One screw at the front right of a drone's battery cover has nothing to bite on. Design the small fitting that gives it a thread, to be opened at every battery change.

Datum: hull axis; station aft, z up, mm. The screw crosses the cover's outer surface at station 135, 81 to the right, z 44. Its head faces outward, 23° above level and 12° forward. The cover is 1.5 thick and convex. The screw is M3 × 8 over a 0.5 washer.

The fitting is glued to a bulkhead whose rear face is at station 125. The bulkhead's rim is 14 wide there and follows the hull 1.7 inside its outer surface.

Air pulls the cover outward with up to 10 N at this screw. 150 a year.

The screw is skewed to the bulkhead in two directions, so the glue face is a slanting cut through a plain block. A PA12 print gives that face directly, without a fixture.

The block is 12 mm wide and reaches from 2.2 to 9.5 mm below the cover's outer surface: 0.7 mm clear of the cover at the screw, and within the bulkhead's 14 mm rim. Toward the bulkhead its top drops to 3.2 mm below the surface, because the convex cover curves in towards it there. It ends 5 mm behind the screw. Over the top round the screw the cover curves in by up to 0.36 mm, which leaves 0.3 mm at two opposite corners. A top at 1.8 mm, 0.3 mm clear at the screw, would press into the cover there by up to 0.1 mm.

Nylon threads would wear at every battery change, so a 4 mm hole takes a melted-in M3 insert, set 0.1 mm below the block's top. The hole ends 8.5 mm below the cover's outer surface; the screw reaches 7.5 mm, and 1 mm of nylon closes the end.

With about 13 mm of overhang, 10 N bends the thinner root, 12 × 6.3 mm, to about 1.6 MPa.

The model, in build123d:

```python
"""Right cover lug. Its origin is where the screw crosses the cover's outer surface; z runs outward along the screw, x forward along the skin."""

import math
from build123d import *

SLIP = 0.1
LIP_GLUE = 0.2
PLY = 3
HULL = [  # station, half width, height over the axis, depth under it
    (0, 0, 0, 0), (25, 46, 44, 31), (75, 73, 72, 45), (150, 92, 95, 57), (260, 105, 110, 68), (400, 108, 113, 78),
    (550, 100, 101, 84), (700, 84, 83, 80), (850, 64, 65, 63), (1000, 47, 48, 42), (1150, 35, 35, 31), (1300, 29, 29, 29)]
FULL = 0.625
HULL_WALL = 1.5
LIP_IN = HULL_WALL + LIP_GLUE
STUD_BOSS = 10
STUD_TOP = LIP_IN + SLIP
LUG_TOP = STUD_TOP + 0.4  # lower, as the cover curves in over the lug's corners
STUD_DEPTH = 9.5
FRONT_STUDS = [(135, 81), (346, 56)]
NOSE_FRAME = 123.5
CUT = Mode.SUBTRACT


def blend(rows, at):
    """The row at `at`, on a smooth curve through rows that begin with their place."""
    k = max(i for i in range(len(rows) - 1) if i == 0 or rows[i][0] <= at)

    def slope(i):
        sides = [(a, b) for a, b in zip(rows, rows[1:]) if rows[i] in (a, b)]
        weights = [1 / (b[0] - a[0]) for a, b in sides]
        return [sum(w * w * (b[j] - a[j]) for w, (a, b) in zip(weights, sides)) / sum(weights) for j in range(len(rows[0]))]

    h = rows[k + 1][0] - rows[k][0]
    t = (at - rows[k][0]) / h
    return [(1 + 2 * t) * (1 - t) ** 2 * a + t * (1 - t) ** 2 * h * p + t * t * (3 - 2 * t) * b + t * t * (t - 1) * h * q
            for a, b, p, q in zip(rows[k], rows[k + 1], slope(k), slope(k + 1))]


def solve(function, low, high):
    """Where a function changes its sign between low and high."""
    for _ in range(40):
        middle = (low + high) / 2
        low, high = (middle, high) if (function(middle) > 0) == (function(low) > 0) else (low, middle)
    return low


def hull_row(station, inset=0.0):
    """Half width, height and depth of the hull, inset under its outside."""
    rows = [(math.sqrt(s), *sizes) for s, *sizes in HULL]
    here, next_ = (blend(rows, math.sqrt(station + step))[1:] for step in (0, 0.01))
    return [a - inset * math.hypot(1, (b - a) / 0.01) for a, b in zip(here, next_)]


def quarter(w, h, t, full=FULL):
    """A point of the quarter section that runs from (w, 0) to (0, h)."""
    a, b, c, d = (1 - t) ** 3, 3 * t * (1 - t) ** 2, 3 * t * t * (1 - t), t ** 3
    return w * (a + b + c * full), h * (b * full + c + d)


def hull_z(station, x, side=1, inset=0.0):
    w, top, depth = hull_row(station, inset)
    h = top if side > 0 else -depth
    return quarter(w, h, solve(lambda t: quarter(w, h, t)[0] - abs(x) - 1e-9, 0, 1))[1]


def on_hull(station, x, side=1):
    """A place on the skin, with z along its outward normal."""
    point = lambda ds, dx: Vector(x + dx, station + ds, hull_z(station + ds, x + dx, side))
    aft = point(0.5, 0) - point(-0.5, 0)
    return Plane(point(0, 0), aft, (point(0, 0.5) - point(0, -0.5)).cross(aft) * side).location


def peg(places, d, low, high, mode=Mode.ADD):
    """A cylinder along z of each place."""
    with Locations(*[p * Pos(0, 0, (low + high) / 2) for p in (places if isinstance(places, list) else [places])]):
        Cylinder(d / 2, abs(high - low), mode=mode)


def slab(x, y, z, mode=Mode.ADD, at=Location()):
    """A box between two x, two y and two z."""
    with Locations(at * Pos(*(sum(ends) / 2 for ends in (x, y, z)))):
        Box(*(abs(b - a) for a, b in (x, y, z)), mode=mode)


def about(middle, size):
    return middle - size / 2, middle + size / 2


EVERYWHERE = (-1500, 1500)


def studs(rows, side=1):
    return [on_hull(s, hand * x, side) for s, x in rows for hand in (1, -1)]


def make_left_cover_lug():
    """Bonded to the nose bulkhead; drawn from its screw's place on the skin."""
    stud = studs(FRONT_STUDS[:1])[0]
    with BuildPart() as lug:
        slab((-16, 5), about(0, STUD_BOSS + 2), (-STUD_DEPTH, -LUG_TOP))
        slab((-16, -6), EVERYWHERE, (-LIP_IN - 1.5, 0), CUT)
        slab(EVERYWHERE, (0, NOSE_FRAME + PLY / 2), EVERYWHERE, CUT, stud.inverse())
        peg(Location(), 4, -STUD_DEPTH + 1, 0, CUT)
    return lug.part


left = make_left_cover_lug()

with BuildPart() as right:
    add(left.mirror(Plane.YZ))

result = right.part
```
